The forearm tube of a small robot ends at a cast wrist joint, and this part connects the two. Measured from the mouth of the joint's port: the port is bored 68 mm for 8 mm inward, with eight evenly spaced radial M3 screws 4 mm in and a rubber ring outside that needs a 75 mm shoulder at the mouth; the tube, 75 mm outside, begins 4 mm outward, is bored 69.5 mm for 21 mm, and has two opposite 4 mm cross holes 12 mm from its end, each at an angle midway between two of the screws. It must pass 41 N m in bending or twist when the wrist's brake slips, let a bundle of four wires through, and come off the joint for service; 20 are needed a year.

Every face is round about one axis, so the collar is turned from 6061-T6, then drilled and tapped.

On the joint's side a 67.96 mm spigot enters the port with 0.04 mm of play. Its wall is 10 mm thick, which gives the eight M3 threads 6.5 mm of depth. At 41 N m of twist each screw carries 41 / 0.034 / 8 = 151 N. In bending the most loaded screw carries up to twice that, 301 N, or about 60 MPa on an M3's 5.03 mm², which is little for a steel screw.

A 75 mm land, 4 mm long, is the rubber ring's shoulder and the tube's stop.

On the tube's side a 69.4 mm lap, 20 mm long, leaves 0.05 mm all round for adhesive. In twist the bond sees about 0.27 MPa. Two 4 mm dowels fix the angle and could carry the torque alone, at about 590 N each.

The bore widens from 48 to 63 mm through a cone. This saves weight and gives the wires no sharp step.

CAD program (build123d, mm):

```python
"""Wrist collar."""

from collections import namedtuple
from functools import cache
from math import cos, radians, sin
from types import SimpleNamespace
from build123d import *

PITCH = {3: 0.5, 4: 0.7, 5: 0.8, 6: 1, 8: 1.25, 12: 1.75}
LEAD_IN = 0.4
SLIP = 0.04
TIGHT = 0.02
DOWEL = 4
SEAM_WIDTH = 8
SEAM_SCREW = 4
DECK_Z = 6
PILOT = 2
PRELOAD = 1.2
SHIELD_LIP = 1.2
BOARD = 1.6
MIDDLE_POST = 10
COVER_PLATE = 1
ENCODER_GAP = 1.4
BUSH_COLLAR = 3
TUBE_BEARING = 4
CODE_WEB = 1
LINING = 0.5
PRESSURE_WASHER = 0.8
BRAKE_SHIM = 0.5
GROOVE_PLAY = 0.1
LIP_SEAL = 3
SNAP_LAND = 1.2
WaveWasher = namedtuple("WaveWasher", "bore d thickness waves fitted free newtons")
STAR_GAP = 0.8
CATCH_FLOOR = 1
CATCH_OVERRUN, CATCH_UNREAMED = 1, 0.5
LARGE = SimpleNamespace(
    name="Large", d=120, wall=4, out=62, port=68.5, port_d=116, seam_d=114, spigot_d=107, spigot_play=0.08, seam_screws=16,
    rim_z=46, rim_slope=14, cap_z=73, cap_edge=9,
    gear=25, gear_d=110, gear_z=-33, hat=3, tooth_d=63, race_d=90, race_z=-53, spline_d=85, hub_d=104,
    screw=4, fixed_circle=102, output_circle=77, screws=12, fixed_length=30, output_length=20,
    wave_length=17, cam=7, wave_flats=22.6, wave_tight=0.04, snap=(1.2, 23.2, 1.75), preload=WaveWasher(31.6, 36.6, 0.5, 3, PRELOAD, 2.1, 55),
    floor_z=-24, stator_d=85, stator_bore=63, stack=13, stack_z=-17, winding=5.5, winding_d=80.6, room_d=82, rotor_bore=51, sleeve_d=94,
    bearing="6805", shaft_d=25, bearing_d=37, bearing_w=7, shaft_bore=20.5, tube_d=17, tube_tight=0.06, tube_bearing="6703", tube_bearing_d=23, seal_d=28,
    shield_d=108, shield=4, boss_d=44, flat=47, post_circle=100, low_post=20, top_post=20,
    hub_tight=0.06, neck_d=28, flats=26.4, shim_d=40, disc_d=42, disc=2, star_d=60, star_root=48, star=2, clutch=(0.55, 0.7, 1.4, 145), circlip=(1.5, 26.6, 3.2, 4.7, 2),
    reader="iC-MU150", pole=1.5, code=4, code_d=35, catch_r=32, catch_angle=-50, catch_d=8, stem_d=2.5, guide_d=15,
    plate_d=64, plate_flat=25, sockets={"J1": (0, -41, 0), "J2": (34, -1, 90), "J3": (34, 26, 90), "J4": (39, -20, 90), "J5": (-26, -35, 90)},
    rated=67, peak=150, motor="85 x 13, 48 V, 1.4 N m, 0.11 N m/A, 3100 rpm",
    grams=dict(stator=332, rotor=120, flexspline=120, spline=150, wave=122, outer=400, inner=350, snap=1.2, code=17, balls=22, steady=4, circlip=2.7))
SMALL = SimpleNamespace(
    name="Small", d=78, wall=3.5, out=51.7, port=47.5, port_d=75, seam_d=73, spigot_d=68, spigot_play=SLIP, seam_screws=8,
    rim_z=27, rim_slope=19, cap_z=57, cap_edge=11,
    gear=14, gear_d=70, gear_z=-28, hat=2.5, tooth_d=35, race_d=54, race_z=-44, spline_d=50, hub_d=66,
    screw=3, fixed_circle=64, output_circle=44, screws=8, fixed_length=22, output_length=16,
    wave_length=14, cam=5.5, wave_flats=13, wave_tight=0.03, snap=(1, 13.4, 1.3), preload=WaveWasher(20.2, 23.6, 0.3, 3, PRELOAD, 2, 25),
    floor_z=-21, stator_d=50, stator_bore=35, stack=14, stack_z=-15.5, winding=4, winding_d=46.8, room_d=48, rotor_bore=26, sleeve_d=57,
    bearing="6802", shaft_d=15, bearing_d=24, bearing_w=5, shaft_bore=11, tube_d=10, tube_tight=0.05, tube_bearing="6700", tube_bearing_d=15, seal_d=17,
    shield_d=68, shield=3, boss_d=28, flat=28, post_circle=60, low_post=15, top_post=10,
    hub_tight=0.05, neck_d=17, flats=16, shim_d=24, disc_d=26, disc=1.2, star_d=39, star_root=31, star=1.5, clutch=(0.3, 0.4, 0.8, 37), circlip=(1, 16.2, 2.3, 3.8, 1.7),
    reader="iC-MU", pole=1.28, code=3, code_d=30, catch_r=21, catch_angle=108, catch_d=6, stem_d=2, guide_d=12,
    plate_d=40, plate_flat=13, sockets={"J1": (-9, -25, 90), "J2": (20, 0, 180), "J3": (20, 14, 180), "J4": (-27, 11, 90)},
    rated=7.8, peak=28, motor="50 x 14, 48 V, 0.42 N m, 0.1 N m/A, 4000 rpm",
    grams=dict(stator=130, rotor=55, flexspline=35, spline=42, wave=33, outer=150, inner=115, snap=0.4, code=13, balls=7, steady=2, circlip=0.8))
for size in (LARGE, SMALL):
    size.r = size.d / 2
    size.end_d = size.shaft_d - 1
    size.code_bore = size.end_d - 0.5
    size.shield_z = DECK_Z + size.shield
    size.rear_z = DECK_Z - PILOT
    size.boss_z = size.rear_z + size.bearing_w + PRELOAD + SHIELD_LIP
    size.board_z = size.shield_z + size.low_post
    size.shaft_z = size.board_z - ENCODER_GAP - CODE_WEB
    size.code_z = size.board_z - ENCODER_GAP - size.code
    size.hub_z, size.hub_top = size.boss_z + 0.7, size.code_z - 0.2
    size.star_z = size.hub_top - size.disc - LINING - size.star
    size.washer_z = size.star_z - LINING - PRESSURE_WASHER
    size.shim_z = size.washer_z - size.clutch[1] - BRAKE_SHIM
    size.clip_z = size.shim_z - size.circlip[0]
    size.groove = (size.circlip[1], size.clip_z, size.shim_z + GROOVE_PLAY)
    size.guide_z, size.catch_seat = size.star_z - STAR_GAP, size.rear_z + CATCH_FLOOR
    size.catch_z = size.catch_seat + CATCH_UNREAMED + CATCH_OVERRUN
    size.race_bore = size.tooth_d + 3
    size.plate_z = size.board_z + BOARD + MIDDLE_POST
    size.solenoid_z = size.plate_z + COVER_PLATE
    size.post_z = size.solenoid_z + size.top_post
    size.wave_z = 2 - size.out
    size.nose_z, size.wave_top = size.wave_z + LIP_SEAL + 0.2, size.wave_z + size.wave_length
    size.snap_z = size.nose_z + SNAP_LAND
    size.snap_groove = (size.snap[1], size.snap_z, size.snap_z + size.snap[0] + GROOVE_PLAY)
    size.journal_d = size.shaft_d + 0.01
    size.hub_bore = size.end_d + TIGHT - size.hub_tight
    size.tube_ground = size.tube_d - 0.01
    size.tube_z = -size.out - 5
    size.tube_length = size.plate_z - BUSH_COLLAR + TUBE_BEARING - size.tube_z
    size.bush_d = size.tube_bearing_d + 3
FORE_TUBE_D = 75
LAP_WALL, TUBE_LAP, TUBE_BOND, TUBE_DOWEL = 2.75, 20, 0.1, 12
WRIST_COLLAR = 4
Bore = namedtuple("Bore", "at along d depth kind through head sunk", defaults=("drill", True, 0, 0))


def tapped(at, along, m, depth, through=False):
    return Bore(at, along, m, depth, "tap", through)


def reamed(at, along, d, depth, through=False):
    return Bore(at, along, d, depth, "ream", through)


def drilled_depth(hole):
    return hole.depth + (2 * PITCH[hole.d] if hole.kind == "tap" else 1 if hole.kind == "ream" else 0)


def drilled_size(hole):
    return round(hole.d - PITCH[hole.d] + 0.01, 1) if hole.kind == "tap" else round(hole.d - 0.2, 1) if hole.kind == "ream" else hole.d


def outline(points, plane=Plane.XY):
    """A face through corners (u, v); (u, v, radius) is reached on an arc."""
    with BuildSketch(plane) as sketch:
        with BuildLine():
            for a, b in zip(points, points[1:] + points[:1]):
                if len(b) == 3:
                    RadiusArc(a[:2], b[:2], b[2])
                elif a[:2] != b:
                    Line(a[:2], b)
        make_face()
    return sketch.sketch


def half_section(points):
    """Corners (diameter, z) of a round piece."""
    return outline([(p[0] / 2, *p[1:]) for p in points], Plane.XZ)


def stepped(outside, inside, lead=LEAD_IN):
    """Half section of a turned piece from its corners (diameter, z), both lists upward, with a lead-in on every square edge."""
    corners, points = outside + inside[::-1], []
    for a, b, c in zip(corners[-1:] + corners, corners, corners[1:] + corners[:1]):
        before, after = Vector((b[0] - a[0]) / 2, b[1] - a[1]), Vector((c[0] - b[0]) / 2, c[1] - b[1])
        if b[0] and abs(before.dot(after)) < 1e-9 and before.cross(after).Z > 0 and min(before.length, after.length) > 2.4 * lead:
            points += [(b[0] + 2 * v.X, b[1] + v.Y) for v in (-lead * before.normalized(), lead * after.normalized())]
        else:
            points.append(b)
    return half_section(points)


def land(d, z0, z1):
    return [(d, z0), (d, z1)]


def drill(holes):
    cutters = []
    for hole in holes:
        wall = land(hole.d, -1, hole.depth)
        if hole.kind == "sink":
            wall = land(hole.head + 0.2, -1, -0.1) + land(hole.d, (hole.head - hole.d) / 2, hole.depth)
        elif hole.kind == "counterbore":
            wall = land(hole.head, -1, hole.sunk) + land(hole.d, hole.sunk, hole.depth)
        elif hole.kind != "drill" and not hole.through:
            wall += land(drilled_size(hole), hole.depth, drilled_depth(hole))
        cutters.append(Plane(hole.at, z_dir=hole.along).location * cutter(tuple(wall)))
    add(cutters, mode=Mode.SUBTRACT)


@cache
def cutter(wall):
    return Solid.revolve(half_section([(0, -1), *wall, (0, wall[-1][1])]).face(), 360, Axis.Z)


def polar(r, angle, z=0):
    return r * cos(radians(angle)), r * sin(radians(angle)), z


def circle_of(d, count, z, first=None):
    return [polar(d / 2, (180 / count if first is None else first) + 360 * k / count, z) for k in range(count)]


def point(place, *at):
    return tuple(round(v, 4) for v in (place * Pos(*at)).position)


def way(place, *direction):
    return tuple(round(v, 7) for v in (place * Pos(*direction)).position - place.position)


def radial(s, place, d, z):
    return [(point(place, x * d / 2, y * d / 2, z), way(place, -x, -y, 0)) for x, y, _ in circle_of(2, s.seam_screws, 0)]


def spigot_holes(s, z):
    return [tapped(at, along, 3, 6.5) for at, along in radial(s, Pos(), s.spigot_d, z - SEAM_SCREW)]


def cross_holes(d, z):
    """For the two dowels that clock a collar in its tube and back up the bond"""
    return [reamed((side * d / 2, 0, z), (-side, 0, 0), DOWEL, 4, True) for side in (1, -1)]


def lap_size(tube_d):
    return tube_d - 2 * LAP_WALL - TUBE_BOND


def collar_holes(s, tube_d, length):
    return spigot_holes(s, 0) + cross_holes(lap_size(tube_d), length + TUBE_DOWEL)


top = WRIST_COLLAR + TUBE_LAP
with BuildPart() as collar:
    revolve(stepped(land(SMALL.spigot_d - SMALL.spigot_play, 0.2 - SEAM_WIDTH, 0) + land(FORE_TUBE_D, 0, WRIST_COLLAR)
                    + land(lap_size(FORE_TUBE_D), WRIST_COLLAR, top),
                    land(SMALL.spigot_d - 20, 0.2 - SEAM_WIDTH, 0) + land(FORE_TUBE_D - 12, 8, top)), Axis.Z)
    drill(collar_holes(SMALL, FORE_TUBE_D, WRIST_COLLAR))

result = collar.part
```
